Two doors close the front of a sanding machine's electrical cabinet and meet in the middle. Behind the joint they need something to seal and latch against.

- Datum: the cabinet's middle line and its front sealing plane.
- The upright stands between the cabinet floor's raised lip and a lintel, 708.5 mm apart. The front faces of both lie in the sealing plane.
- Each door's foam strip presses on the plane from 11 to 21 mm beside the middle line. It is squeezed from 6.35 to 4.6 mm.
- Each door's latch has an 18 mm spindle 64 mm from the middle line. Shut, its cam points inward to 14 mm from that line, with its bearing face 3.14 mm behind the sealing plane.
- Fine wood dust must stay out of the switchgear.
- One per machine, 150 a year.

A single flat strip can serve both doors as sealing face and as latch keeper. It is laser-cut from 3.04 mm S235, stiffened by a rib of the same plate, and welded at its ends to lip and lintel, with all three front faces flush so that the foam meets no step.

- **Width: 50 mm.** The seals reach 21 mm from the middle, so 4 mm of face is left beyond each. Each cam hooks 11 mm behind the strip, and the spindles stay well clear.
- **Thickness: 3.04 mm.** The cams run 3.14 mm behind the sealing plane, which leaves 0.1 mm. The next plate, 4.76 mm, would keep them from turning in.
- **No folded edges.** Flanges would stiffen the strip but stand in the way of the cams. The cams pull it forward while the seals push it back, so part of the load cancels in the strip itself.
- **Rib down the back: 30 x 3.04 mm.** The rest of the load bends the strip. Without the rib its second moment of area would be 50 × 3.04³ / 12 = 117 mm⁴, so even with clamped ends 13 N at the latches would bow it 1 mm. The doors' top and bottom seals, four runs of about 520 mm, put some 100 N on the cams even if the foam pushes with only 0.1 N/mm. That would take a bow of nearly 8 mm, and the foam has only 1.75 mm of squeeze to lose: the doors would stand out and let dust in. The rib is welded on edge down the middle of the back over the full length, with short welds on alternate sides so that the face stays flat. It stands between the cams' tips, 12.5 mm from each, and raises the second moment of area to 22,500 mm⁴, which makes the strip about 190 times as stiff. Even if its ends only hinge, 100 N at the latches bows it less than 0.2 mm, and it takes over 600 N to bow it 1 mm.

It is painted with the cabinet.

The model, in OpenSCAD:

```openscad
// Mullion.

$fn = 96;

SHEET = 1.52;
STRIP = 3.04;
ROOF_Z = 1970;
CABINET_Z = 1205;
LIP = 25;
FLOOR_LIP = 30;
LINTEL_Z = ROOF_Z - SHEET - LIP;
LENGTH = LINTEL_Z - CABINET_Z - FLOOR_LIP;
RIB = 30;  // stands out behind the strip, between the cams' tips

union() {
    translate([-LIP, 0, FLOOR_LIP])
        cube([2 * LIP, STRIP, LENGTH]);
    translate([-STRIP / 2, 0, FLOOR_LIP])
        cube([STRIP, STRIP + RIB, LENGTH]);
}
```
